At the front of a laser welding head, one part holds the nozzle and feeds it with argon.

Datum: the front face of the lens barrel; z runs toward the weld.

- Barrel: 54 mm outside diameter, four M4 threads 10 deep on a 45 mm circle, the first at 15°.
- Nozzle: M34 x 1.5, screwed in by hand. Its 38 mm shoulder seats at z = 22. Its gas holes open in a neck, 26 mm in diameter, from z = 4 to 13.
- Argon at 0.5 bar comes by a push-in elbow with a 6 mm long M5 thread, from the side, at 240°.
- The focus is at z = 107. In a right-angled corner the plates form a 45° slope from there, and everything must stay well inside it.
- Nozzle and beam must be coaxial.
- Heat, spatter; 150 a year.

Coaxial seats come first. A rim 2 mm deep reaches back over the barrel's 54 mm diameter and centres the ring, and the M34 x 1.5 thread is cut on the same axis. I mill it from 6061 plate, which takes heat away from the nozzle.

The body is 68 mm across and 22 thick, so its front face is the nozzle's seat. Four M4 screws are sunk 10 mm, which keeps their heads below the shoulder.

The gas elbow needs a flat face to seal on, so a lug 20 mm wide reaches out to 42 mm at 240°. It holds an M5 thread 8 deep, and a 4.2 mm hole runs on into the bore at z = 11. That is level with the nozzle's neck, so gas reaches its holes however far round the thread stops. A second lug, 32 wide, reaches 50 mm. At the front face the corner's slope is 85 mm from the axis, so both stay well clear.

CAD program (CadQuery, mm):

```python
"""Nose ring."""

import math
import cadquery as cq

CLEARANCE = {2.5: 2.9, 3: 3.4, 4: 4.5, 5: 5.5, 6: 6.6, 8: 9, 10: 11, 12: 13.5, 16: 18}
TAP_DRILL = {2.5: 2.05, 3: 2.5, 4: 3.3, 5: 4.2, 6: 5, 8: 6.8, 10: 8.5, 12: 10.2, 16: 14}
COUNTERBORE = {3: 6.5, 4: 8, 5: 10, 6: 11, 8: 15, 10: 18, 12: 20, 16: 32}

HEAD_NOSE_D = 54
NOSE_D, NOSE_T = 68, 22
NOSE_LUGS = ((80, 32, 50), (240, 20, 42))  # angle, width, reach
NOZZLE_THREAD = (34, 1.5)

GAS_ANGLE, _, GAS_REACH = NOSE_LUGS[1]
GAS_WAY = cq.Vector(math.cos(math.radians(GAS_ANGLE)), math.sin(math.radians(GAS_ANGLE)), 0)
GAS_PLANE = cq.Plane(
    origin=GAS_WAY * GAS_REACH + cq.Vector(0, 0, NOSE_T / 2), xDir=(0, 0, 1), normal=GAS_WAY
)

nose = cq.Workplane("XY", origin=(0, 0, -2)).circle(NOSE_D / 2).extrude(NOSE_T + 2)
for angle, width, reach in NOSE_LUGS:
    lug = (
        cq.Workplane("XY", origin=(0, 0, -2))
        .box(reach, width, NOSE_T + 2, centered=(False, True, False))
        .edges("|Z and >X")
        .fillet(3)
        .rotate((0, 0, 0), (0, 0, 1), angle)
    )
    nose = nose.union(lug)

# where the lugs meet the ring
nose = (
    nose.edges("|Z")
    .filter(lambda e: abs(math.hypot(e.Center().x, e.Center().y) - NOSE_D / 2) < 1e-4 and abs(e.Center().y) > 1)
    .fillet(4.5)
)

nose = nose.cut(cq.Workplane("XY").circle(NOZZLE_THREAD[0] / 2).extrude(NOSE_T))
nose = nose.cut(cq.Workplane("XY").circle(HEAD_NOSE_D / 2).extrude(-2))

# screws to the head
nose = (
    nose.copyWorkplane(cq.Workplane("XY", origin=(0, 0, NOSE_T)))
    .polarArray(45 / 2, 15, 360, 4)
    .cboreHole(CLEARANCE[4], COUNTERBORE[4], 10)
)

# gas hole, tapped M5 at its mouth
nose = (
    nose.copyWorkplane(cq.Workplane(GAS_PLANE))
    .pushPoints([(0, 0)])
    .cboreHole(TAP_DRILL[5], 5, 8, depth=GAS_REACH)
)

result = nose
```
